Needed: the body of a robot's tilt joint, which hangs under a round column and holds a reducer and its motor on one level axis.

- Reducer, on one side: body 90 mm in diameter and 27.5 mm deep, flange 115 mm, twelve M4 screws on a 102 mm circle.
- Motor, on the other side: pilot 50 mm, four M5 screws on a 70 mm circle, shaft 30 mm long.
- The two must be in line to a few hundredths.
- Column end: a flat face above, square to the column, with four M6 screws at 42 x 28 mm and two 6 mm dowels 48 mm apart.
- Peak torques: 98 N m about the tilt axis, 137 N m about the column.
- Carried by the arm, so light. Dusty air. 20 a year.

I mill it from 6061. The seats of reducer and motor are bored in one set-up, which keeps them in line.

The body is 48 mm thick. The reducer's bore takes 28 mm, and 20 mm stays behind it for the motor's pilot and its M5 threads. The motor's shaft still reaches about 9.5 mm into the reducer's length.

Round the reducer the outline has a radius of 59 mm, which leaves 6 mm outside the M4 screws. A neck of the same width rises to a flat face 75 mm above the axis. That leaves 30 mm of metal over the bore, enough for threads and dowels.

The dowels carry the column's torque: 137 N m / 0.048 m = 2.9 kN each. With 10 mm of dowel in the housing, that presses with 48 MPa, which 6061-T6 stands easily. Their holes are reamed together with the mating piece.

The part in CadQuery (millimetres):

```python
"""Tilt housing, drawn lying down: z is the joint's axis, with the reducer at +z and the motor at -z, and +y points up to the column.
The origin is on the axis, in the middle of the thickness."""

import math
import cadquery as cq


def grid(xs, ys):
    return [(x, y) for x in xs for y in ys]


def both(half, middle=0):
    return (middle - half, middle + half)


def corners(x, y):
    return grid(both(x), both(y))


def polar(radius, angle, centre=(0, 0)):
    return (centre[0] + radius * math.cos(math.radians(angle)), centre[1] + radius * math.sin(math.radians(angle)))


def ring(circle, count, start=0, centre=(0, 0)):
    return [polar(circle / 2, start + 360 * k / count, centre) for k in range(count)]


PITCH = {3: 0.5, 4: 0.7, 5: 0.8, 6: 1, 8: 1.25, 10: 1.5, 12: 1.75, 16: 2}
CORE = {3: 2.5, 4: 3.3, 5: 4.2, 6: 5, 8: 6.8, 10: 8.5, 12: 10.2, 16: 14}
DOWEL_D = 6
LEAD_IN = 0.4
SERVO = {80: dict(pilot=70, holes=ring(90, 4, 45), screw=6, shaft=19, out=35, key=6, plug=24),
         60: dict(pilot=50, holes=ring(70, 4, 45), screw=5, shaft=14, out=30, key=5, plug=12)}
TILT_SERVO = (60, 126)
WAVE = {25: dict(od=115, flange=9, holes=ring(102, 12, 15), screw=4, body=90, depth=27.5, face=21, out=76, taps=ring(57, 12, 15), hub=34),
        20: dict(od=95, flange=8, holes=ring(84, 12, 15), screw=3, body=74, depth=25.5, face=19, out=62, taps=ring(46, 8, 22.5), hub=26)}
HOUSING_T = 48
TILT_NECK = 75
NECK_SCREWS, NECK_DOWELS = corners(21, 14), grid(both(24), [0])


def bore(body, face, points, d, depth):
    return body.faces(face).workplane(origin=(0, 0, 0)).pushPoints(points).hole(d, depth)


def tap(body, face, points, size, depth):
    body = bore(body, face, points, size, depth)
    return bore(body, face, points, CORE[size], depth + 2 * PITCH[size])


def seat(body, face, d, depth):
    """An H7 bore with its lead-in."""
    body = bore(body, face, [(0, 0)], d, depth)
    # the rim's radius lies between the outline's corner fillets and its nose
    return body.faces(face).edges(cq.selectors.RadiusNthSelector(1)).chamfer(LEAD_IN)


def housing_nose(size):
    return WAVE[size]["od"] / 2 + 1.5


size = 25
frame = TILT_SERVO[0]
neck = TILT_NECK
w, s = WAVE[size], SERVO[frame]

nose = housing_nose(size)
housing = (
    cq.Workplane("XY")
    .moveTo(-nose, 0)
    .threePointArc((0, -nose), (nose, 0))
    .lineTo(nose, neck)
    .lineTo(-nose, neck)
    .close()
    .extrude(HOUSING_T / 2, both=True)
    .edges("|Z and >Y")
    .fillet(10)
)

housing = seat(housing, ">Z", w["body"], w["depth"] + 0.5)
housing = seat(housing, "<Z", s["pilot"], HOUSING_T)
housing = tap(housing, ">Z", w["holes"], w["screw"], 13)
housing = tap(housing, "<Z", s["holes"], s["screw"], 12)
housing = tap(housing, ">Y", NECK_SCREWS, 6, 14)
housing = bore(housing, ">Y", NECK_DOWELS, DOWEL_D, 14)

result = housing
```
